Background: a drone's two batteries go in through the back of its body, and this part closes the opening. Heights are from the frame plate, depths from the body's axis toward the back, in mm.

Needs:
- The opening is 74 wide, from 42 to 133 high, in a wall 1.3 thick whose outside is about 44 deep.
- Below it is an open niche 52 wide. At each side of the niche an 11 mm length of sill remains.
- An M3 threaded insert sits above the opening, on the centreline, 138 high; its face is 51.5 deep.
- Four battery leads leave the packs at 108 high, bow out to 58 deep within a width of 42, and run down to plugs in the niche. A plug rises 10 as it is pulled, and the bow of its leads must take that up.
- The packs' backs are 31 deep, and the floor under them ends 34 deep.
- Two M3 button heads, 5.7 across, stand out of the wall under the hatch, 10 either side of the centre and 143.5 high.
- It opens without tools before each flight, and stays shut at 125 km/h.
- 200 a year.

A curved cover with hooks and a hollow hump would need a costly mould for 200 a year, so it is sintered in PA12, with a 1.5 wall.

The cover follows the body with 0.3 of play and overlaps the opening by 3 all round. Down its middle runs a hump 48 wide and 68 deep at the bottom. Inside, that leaves 8.5 behind the bowed leads. A plug that rises 10 gives its leads 10 of slack, about half on the way out and half on the way back, so the bow grows by 5 to 7 and has room. The hump is open below, where the leads come out to the niche, and tapers toward the top. The two button heads reach 146.35 high. Under a roof of the full 1.5 they would have only 0.15 of room, and sintering can stray by 0.3. So the roof is 1 thick, which puts its inside 147 high and clears the heads by 0.65.

Two hooks, 8 wide and 31 either side of the centre, drop over the two short lengths of sill. They hold the bottom edge against the air with no loose parts. One thumb screw, through a 3.4 hole, holds the top. An M3 thread slips out of a hole that size, so a cord 1 thick, with 20 of it free, ties the screw to the hatch. One end has a double knot inside a 2 hole, 10 to one side of the screw. The other is a loop round the screw's neck, 5 across, that lets the screw turn: it takes nine turns to undo, which would wind up a cord tied fast. On a plain neck, 6 across, a loop loose enough to turn would drop off over the thread. The screw's designer is therefore asked for a groove round the neck, 1.5 wide and 1 deep, and the cord holds the screw only with that groove. To open the hatch, undo the screw, lift it about 3.5 and pull it back.

The model, in CadQuery:

```python
"""Battery hatch. Heights (z) count from the ground, with the top of the frame plate at DECK_Z = 210; +y is toward the back."""

import math
import cadquery as cq

M3_CLEAR = 3.4
TOP_T = 2
ARM_TOP = 208
DECK_Z = ARM_TOP + TOP_T
SEAM_Z = 358
PLATE_X = 54
FLOOR_Z = 248
FLOOR_T = 2
FLOOR_TOP = FLOOR_Z + FLOOR_T
PAD_T = 3
PACK = (34, 62, 86)
PACK_Z = FLOOR_TOP + PAD_T
WALL, SHELL_WALL = 1.5, 1.3  # sintered and moulded
DRAFT = math.tan(math.radians(0.7))
UPPER_HALF_DEPTH = 45


def drafted(rows, parting):
    return tuple((z, *(v - DRAFT * abs(z - parting) for v in sizes), soft) for z, *sizes, soft in rows)


UPPER_ROWS = drafted([(z, a, UPPER_HALF_DEPTH, 20, e, 0.2) for z, a, e in ((DECK_Z, 54, 40), (232, 54, 40), (240, 53, 39), (258, 45, 34), (270, 43, 33), (344, 43, 33), (SEAM_Z, 42, 31))], DECK_Z)
BAY_HALF = 37
BAY_Z = PACK_Z - 1
BAY_TOP = 343
HATCH_PLAY, HATCH_LAP, HOOK_X, HOOK_W, HOOK_T = 0.3, 3, 31, 8, 2.5
DUCT_ROWS = [(BAY_Z - HATCH_LAP, 24, 68), (312, 24, 68), (338, 18, 53), (SEAM_Z, 18, 53)]  # height, half width, depth; the pack leads bow inside it
DUCT_CORNER, LATCH_Z = 5, 348
DUCT_ROOF = 1  # thinner than the wall, to clear the button heads under it
CORD_HOLE, CORD_X = 2, 10  # for the cord that keeps the thumb screw
LATCH_Y = DUCT_ROWS[-1][2] - WALL


def mirrored(side):
    """A whole outline from the points of its right half."""
    return [*side, *[(-x, y) for x, y in reversed(side)]]


def all_round(corner):
    """A whole outline from the points of its first quarter."""
    half = mirrored(corner)
    return half + [(-x, -y) for x, y in half]


def even(rows, count):
    """Rows at even steps, on curves that pass through the given ones and never overshoot them."""
    steps = [math.hypot(b[0] - a[0], max(abs(b[1] - a[1]), abs(b[2] - a[2]))) for a, b in zip(rows, rows[1:])]
    rates = [[(v - u) / h for u, v in zip(a, b)] for a, b, h in zip(rows, rows[1:], steps)]
    slopes = [rates[0], *([2 * p * q / (p + q) if p * q > 0 else 0 for p, q in zip(a, b)] for a, b in zip(rates, rates[1:])), rates[-1]]
    out = []
    for i in range(count):
        s, k = i * sum(steps) / (count - 1), 0
        while k < len(steps) - 1 and s > steps[k]:
            s, k = s - steps[k], k + 1
        t, h = s / steps[k], steps[k]
        out.append([(1 + 2 * t) * (1 - t) ** 2 * a + t * (1 - t) ** 2 * h * p + t * t * (3 - 2 * t) * b + t * t * (t - 1) * h * q
                    for a, b, p, q in zip(rows[k], rows[k + 1], slopes[k], slopes[k + 1])])
    return out


def hull_section(z, a, b, f, e, soft):
    """An octagon with soft corners."""
    corners = [cq.Vector(x, y, z) for x, y in all_round([(a, e), (f, b)])]
    reach = soft * math.hypot(a - f, b - e)
    toward = lambda p, q: p + (q - p) * min(reach / (q - p).Length, 0.46)
    edges = []
    for before, p, after in zip(corners[-1:] + corners, corners, corners[1:] + corners):
        edges += [cq.Edge.makeBezier([toward(p, before), p, toward(p, after)]), cq.Edge.makeLine(toward(p, after), toward(after, p))]
    return cq.Wire.assembleEdges(edges)


def inset(row, side, front):
    z, a, b, f, e, soft = row
    return (z, a - side, b - front, f * (1 - side / a), e * (1 - front / b), soft)


def hull(rows, wall=0.0, count=30):
    """A shell's outer body or, with a wall, the room inside it, which runs past both ends."""
    rows = even(rows, count)
    if wall:
        near = [(rows[max(k - 1, 0)], rows[min(k + 1, count - 1)]) for k in range(count)]
        depth = lambda p, q, i: wall * math.hypot(1, (q[i] - p[i]) / (q[0] - p[0]))
        rows = [inset(row, depth(p, q, 1), depth(p, q, 2)) for row, (p, q) in zip(rows, near) if row[1] > depth(p, q, 1) + 1.5]
        rows[0] = (rows[0][0] - 0.2, *rows[0][1:])
        rows[-1] = (rows[-1][0] + 0.2, *rows[-1][1:])
    return cq.Solid.makeLoft([hull_section(*row) for row in rows])


BEHIND = (True, False, False)


def duct(wall=0.0):
    """The hatch's hump or, with a wall, the room inside it, which is open below."""
    sections = []
    for k, (z, half, depth) in enumerate(DUCT_ROWS):
        section = cq.Sketch().rect(2 * (half - wall), depth - PACK[1] / 2).vertices().fillet(DUCT_CORNER - wall)
        middle = (depth + PACK[1] / 2) / 2 - wall
        sections.append(section.moved(cq.Location((0, middle, z - min(wall, (WALL, 0, 0, DUCT_ROOF)[k])))))
    return cq.Workplane("XY").placeSketch(*sections).loft(ruled=True)


bottom, hooks = BAY_Z - HATCH_LAP, [(s * HOOK_X, PACK[1] / 2 + 4) for s in (1, -1)]
tongues = (
    cq.Workplane("XY", origin=(0, 0, bottom))
    .pushPoints(hooks)
    .box(HOOK_W, PLATE_X, HATCH_LAP + 1, centered=BEHIND)
    .intersect(hull(UPPER_ROWS, SHELL_WALL + HATCH_PLAY, 48).translate(cq.Vector(0, 0, -HATCH_LAP / 2)))
)
bridges = (
    cq.Workplane("XY", origin=(0, 0, BAY_Z))
    .pushPoints(hooks)
    .box(HOOK_W, PLATE_X, HOOK_T, centered=BEHIND)
    .intersect(hull(UPPER_ROWS, -HATCH_PLAY - WALL / 2, 48))
)
latch_holes = (
    cq.Workplane("XZ", origin=(0, LATCH_Y, LATCH_Z))
    .circle(M3_CLEAR / 2)
    .moveTo(CORD_X, 0)
    .circle(CORD_HOLE / 2)
    .extrude(2 * WALL, both=True)
)
hatch = (
    cq.Workplane("XY", origin=(0, PACK[1] / 2 + 1, bottom))
    .box(2 * (BAY_HALF + HATCH_LAP), PLATE_X, BAY_TOP - BAY_Z + 2 * HATCH_LAP, centered=BEHIND)
    .intersect(hull(UPPER_ROWS, -HATCH_PLAY - WALL, 48))
    .union(duct())
    .cut(duct(WALL))
    .cut(hull(UPPER_ROWS, -HATCH_PLAY, 48))
    .union(bridges)
    .union(tongues)
    .cut(latch_holes)
)

result = hatch
```
